On our drill's feed spindle runs a gear that must either turn freely or drive the spindle. Design that gear; distances are from the bush face on which it runs.

- The spindle is 29.96 mm across. A circlip sits at 10.15 mm. The bush face is 42 mm across.
- Six 7 mm balls stand in cross holes of the spindle, 60° apart, at 5 mm. Driving, their centres are 12.95 mm from the axis, held out by a sleeve. With the sleeve withdrawn they can drop to 11.3 mm, but nothing pulls them in: the gear must push them.
- The driving pinion has module 1.25, 14 teeth, a profile shift of +0.3 and a 20° pressure angle. It lies from 1 to 10.5 mm, with its axis 37.5 mm away. Its bearing sits in a 27 mm boss that ends level with the bush face.

The torque at stall is 41.6 N m, in both directions. The clutch should engage after a short turn. Parts are greased. Quantity: 1,500 a year.

The centre distance allows 2 × 37.5 / 1.25 = 60 teeth in all, so the gear has 46, with a shift of −0.3 to match the pinion. The tooth force is 41.6 / 0.02875 = 1.45 kN. On an 8.5 mm face that bends the teeth to roughly 340 MPa, a fair load for case-hardened 16MnCr5.

The 30 mm bore runs on the spindle and has twelve round pockets, 7.2 mm wide and 1.55 mm deep. Twelve for six balls means that one comes into line every 30° instead of every 60°. Each ball carries 41.6 / (6 × 0.01295) = 535 N round the axis, which makes some 615 N square to the sloping edge of its pocket. The pockets' edges meet the balls at some 29°, steep enough for greased balls to be pushed in once the sleeve is gone. Dropped balls lie 0.2 mm inside the bore.

The pockets run straight through, so a cutter passes in one stroke. A 40 mm collar, 1.4 mm high, runs on the bush and holds the teeth off the boss of the pinion's bearing. The gear is turned, hobbed, milled and hardened, and the bore is ground.

The model, in FreeCAD:

```python
"""Clutch gear. It turns about z; the bush face lies at z = 55."""

from math import acos, cos, degrees, pi, radians, sin, tan

import FreeCAD as App
import Part
from FreeCAD import Vector

EDGE = 0.4  # chamfer on turned pieces
BACKLASH = 0.08

ORIGIN, Z = Vector(0, 0, 0), Vector(0, 0, 1)


def polar(radius, angle, z):
    return Vector(radius * cos(radians(angle)), radius * sin(radians(angle)), z)


CLUTCH_GEAR = (1.25, 46, -0.3)
BALL_D = 7
BALLS = 6
LAND_R = 9.45
BALL_R, POCKETS = LAND_R + BALL_D / 2, 2 * BALLS  # the pockets' edges meet the greased balls at 29 degrees, and push them in
CLUTCH_GEAR_OUT = [
    (20 - EDGE, 55.1),
    (20, 55.1 + EDGE),
    (20, 56.5),
    (59.25 / 2 - EDGE, 56.5),
    (59.25 / 2, 56.5 + EDGE),
    (59.25 / 2, 65 - EDGE),
    (59.25 / 2 - EDGE, 65),
]
CLUTCH_GEAR_IN = [(15, 55.1), (15, 65)]


def tooth_gaps(gear, start, end):
    """The spaces of 20 degree involute teeth; the first tooth stands on +x."""
    module, teeth, shift = gear
    pitch, pressure = module * teeth / 2, radians(20)
    base, root, tip = pitch * cos(pressure), pitch - module * (1.25 - shift), pitch + module * (1.05 + shift)
    half = (pi / 2 + 2 * shift * tan(pressure) - BACKLASH / module) / teeth + tan(pressure) - pressure
    radii = [base + (tip - base) * k**1.5 for k in (0, 0.25, 0.5, 0.75, 1)]
    flank = [(r, degrees(half - tan(acos(base / r)) + acos(base / r))) for r in radii]
    near = [polar(r, a, start) for r, a in flank]
    far = [polar(r, 360 / teeth - a, start) for r, a in flank]
    near_flank, far_flank = Part.BSplineCurve(), Part.BSplineCurve()
    near_flank.interpolate(near)
    far_flank.interpolate(far[::-1])
    outer = Part.makePolygon([near[-1], polar(tip + 1, 180 / teeth, start), far[-1]])
    inner = Part.makePolygon(
        [
            far[0],
            polar(root, 360 / teeth - flank[0][1], start),
            polar(root, flank[0][1], start),
            near[0],
        ]
    )
    outline = Part.Wire([near_flank.toShape(), *outer.Edges, far_flank.toShape(), *inner.Edges])
    space = Part.Face(outline).extrude(Vector(0, 0, end - start))
    return [space.rotated(ORIGIN, Z, 360 / teeth * i) for i in range(teeth)]


POCKET_D = BALL_D + 0.2

pocket = Part.makeCylinder(POCKET_D / 2, 20, Vector(BALL_R, 0, 50))
pockets = [pocket.rotated(ORIGIN, Z, 360 / POCKETS * i) for i in range(POCKETS)]

profile = [Vector(x, 0, z) for x, z in [*CLUTCH_GEAR_OUT, *CLUTCH_GEAR_IN[::-1]]]
gear = Part.Face(Part.makePolygon([*profile, profile[0]])).revolve(ORIGIN, Z, 360)
gear = gear.cut(tooth_gaps(CLUTCH_GEAR, 56.5, 65)).removeSplitter()
gear = gear.cut(pockets).removeSplitter()

result = gear
Part.show(result)
```
